Under each side of a spraying drone, one runner stands on the ground and joins the feet of two legs. The legs end in clamps for a 20 mm round, centred 79 mm either side of the runner's middle and 42 mm long. Foam sleeves with a 19.4 mm bore are pushed on from the ends as cushions. The drone must not rock on soft soil, so the runner should be at least 500 mm long; the van allows 700 mm. In the worst landing one runner takes 520 N, half of it toward each end, and on a stone that half can act at the very tip. Mud, fertiliser and wash water are normal. The product needs 800 a year.

The tip is the hard case. At 578 mm long, the runner sticks out 289 − 100 = 189 mm past the edge of a clamp, and 260 N there makes 49 N m. A 20 × 1 mm tube has a section modulus of 270 mm³, so it sees 182 MPa. 6061-T6 yields at 276 MPa, and the dearer 7075 isn't needed.

The length passes the 500 mm minimum by 78 mm. More length would raise the stress at the clamps in proportion to the overhang.

Plain tube suits every neighbour: the clamps grip its 20 mm outside without a hole to weaken it, and the foam stretches over it by 0.6 mm and stays put. The part is sawn to length and anodised against fertiliser. The open ends leave an 18 mm bore that a stock rubber plug can close.

The part in CadQuery (millimetres):

```python
"""Skid, along x from one end at 0; the runner's middle is at x = 289."""

import cadquery as cq

LEG_D = 20
SKID_L = 578
SKID_WALL = 1

result = (
    cq.Workplane("YZ")
    .circle(LEG_D / 2)
    .circle(LEG_D / 2 - SKID_WALL)
    .extrude(SKID_L)
)
```
